- Holds a small camera beside a robot's gripper, looking forward along it.
- Datum: the axis of a round motor cover, 52 mm outside, and the motor's face as 0; plus is forward.
- Fixing points on the cover: a 3.4 mm hole over an M3 thread at +3, and a 7 mm hole for the camera's lead at −22.5, both on the side where the camera goes.
- The cover and its neighbour meet at +6; nothing may pass that line close to the cover.
- Camera: axis 66 mm from the datum axis, body 20 mm across, reaching back to −28.5.
- It sits in a metal collar with a 23 mm spigot, 2.5 mm long; the collar's 27 mm rim rests on this part at −4.
- Load: 22 g of camera, and knocks.
- Rain and hosing.
- 30 a year.

This is a small closed shell with a saddle on one side and a hidden wire way. Thirty a year would not repay a mould, and milling could not reach the hollow, so it is printed in PA12 powder.

A round nose of 14.5 mm radius surrounds the camera and runs straight down to a 29 mm wide foot. The foot is cut to the cover's 52 mm curve and beds on it in adhesive, which also seals the lead's hole. Walls are 2.5 mm, and at least 3 mm remains between the hollow and the saddle.

The hollow has 12 mm radius round the 20 mm camera and ends 2 mm behind it. The front opening is 23.2 mm for the collar's spigot.

A tongue 10 mm wide reaches forward to +5.9 and takes the M3 screw, so the adhesive does not hold the pod alone. The rear edges are rounded by 2 mm.

The part in CadQuery (millimetres):

```python
"""Camera pod."""

import cadquery as cq

POD_Y, POD_SPAN, POD_PORT = -66, (-33, -4), -22.5  # the camera's axis, the shell's rear and front, and the lead's hole

back, front = POD_SPAN

pod = (
    cq.Workplane("XY", origin=(0, 0, back))
    .moveTo(14.5, -20)
    .lineTo(-14.5, -20)
    .lineTo(-14.5, POD_Y)
    .threePointArc((0, POD_Y - 14.5), (14.5, POD_Y))
    .close()
    .extrude(front - back)
    .faces("<Z")
    .edges()
    .fillet(2)
)

tab = cq.Workplane("XY", origin=(0, -27, front)).rect(10, 4).extrude(5.9 - front)

cavity = (
    cq.Workplane("XY", origin=(0, 0, back + 2.5))
    .moveTo(12, -29)
    .lineTo(-12, -29)
    .lineTo(-12, POD_Y)
    .threePointArc((0, POD_Y - 12), (12, POD_Y))
    .close()
    .extrude(front - back - 5)
    .edges("|Z and >Y")
    .fillet(2)
)

pod = (
    pod.union(tab)
    .cut(cavity)
    .cut(cq.Workplane("XY", origin=(0, 0, back)).circle(52 / 2).extrude(6 - back))
    .cut(cq.Workplane("XY", origin=(0, POD_Y, front)).circle(23.2 / 2).extrude(-2.5))
    .cut(cq.Workplane("XZ", origin=(0, -29, POD_PORT)).circle(7 / 2).extrude(-4))
    .cut(cq.Workplane("XZ", origin=(0, -29, 3)).circle(3.4 / 2).extrude(-4))
)

result = pod
```
